On each side of a climbing rake carriage, one piece holds the rake's pivot pin and also anchors the trailing cable. It is fixed through a 20 mm steel plate; measure outward from the plate's inner face. The 50 mm pin enters from inside to 118.5 mm and carries 35 kN, centred 69 mm inward of that face. An M12 bolt from above locks the pin at 64 mm. A 16 mm cable is wound one and a half turns round the piece between 119 and 156 mm, with a pull of up to 160 N, and its clip has an M6 screw at 174 mm. Hood posts begin 218 mm out. It dips into gritty water every cycle. Twelve a year.

Pin and cable share an axis, so one round bar serves both, though the cable needs a sleeve on it. It is turned from S355, 80 mm in diameter and 189 mm long, which ends 29 mm short of the posts.

The inner 122 mm is bored to 50 mm, 3.5 mm deeper than the pin reaches. The left and right bores must line up, so they are finished together after welding to the plates. A 1 mm chamfer leads the pin in.

The load overhangs: 35 kN × 69 mm = 2.4 kN m. With 15 mm of wall round the bore, the section modulus is 42,600 mm³, and the stress is 57 MPa. That wall also holds the lock bolt's M12 thread.

Beyond the bore the bar stays solid. The cable winds on the sleeve's plain surface, where friction takes most of the pull before the clip. The clip's M6 thread is 20 mm deep, ends within the sleeve's 25 mm wall and doesn't reach the pin.

The bare bar would bend the cable too sharply: a fixed flexible cable of 16 mm needs an inside radius of about four diameters, 64 mm, and the bar gives 40 mm. So it has a steel sleeve 130 mm in diameter, which gives 65 mm, welded on from 105 to 189 mm before the boring, with the clip's M6 thread in the sleeve at 174 mm. Both ends of the sleeve are welded all round, the outer one in a bevel, to keep water out of the joint.

On the sleeve the cable leaves 25 mm lower than on the bar, and one and a half turns take 1.5 × π × 50 mm = 0.24 m more of it. The cable reel's designer is asked to set the reel 25 mm lower, so that the cable runs level, and to add that length.

CAD program (CadQuery, mm):

```python
"""Cable arm. Holds the pivot pin; the left and right arms are bored in line after welding. The trailing cable is wound round its sleeve, which takes the cable's pull.

z runs outward from the plate's inner face, and x points up. PLATE_X, PIVOT_SCREW_X and ARM_CLIP_X are counted from the machine's middle."""

import cadquery as cq

LEAD = 1  # lead-in chamfer
PLATE_X = 1616
JOURNAL_D = 50
CABLE_ARM_STEPS, PIVOT_BORE_L, PIVOT_SCREW_X = ((80, 105), (130, 84)), 122, 1680  # the second step is a sleeve, welded on the bar all round at both ends
ARM_CLIP_X = 1772
TRAILING_D = 16
CLIP_LEG = 10


def clip_reach(d):
    """From a cable to the screw of its clip."""
    return d / 2 + CLIP_LEG


r, sleeve_r = [d / 2 for d, _ in CABLE_ARM_STEPS]
bar_l, sleeve_l = [length for _, length in CABLE_ARM_STEPS]

sleeve = (
    cq.Workplane("XY", origin=(0, 0, bar_l))
    .circle(sleeve_r)
    .extrude(sleeve_l)
    .edges("%CIRCLE")
    .chamfer(LEAD)
)
arm = (
    cq.Workplane("XY")
    .circle(r)
    .extrude(bar_l)
    .union(sleeve)
    .faces("<Z")
    .workplane()
    .hole(JOURNAL_D, PIVOT_BORE_L)
    .faces("<Z")
    .edges()
    .chamfer(LEAD)
)
for d, x, top in ((12, PIVOT_SCREW_X, r), (6, ARM_CLIP_X + clip_reach(TRAILING_D), sleeve_r)):
    screw_hole = cq.Workplane("YZ", origin=(top, 0, x - PLATE_X)).circle(d / 2).extrude(r / 2, both=True)
    arm = arm.cut(screw_hole)

result = arm
```
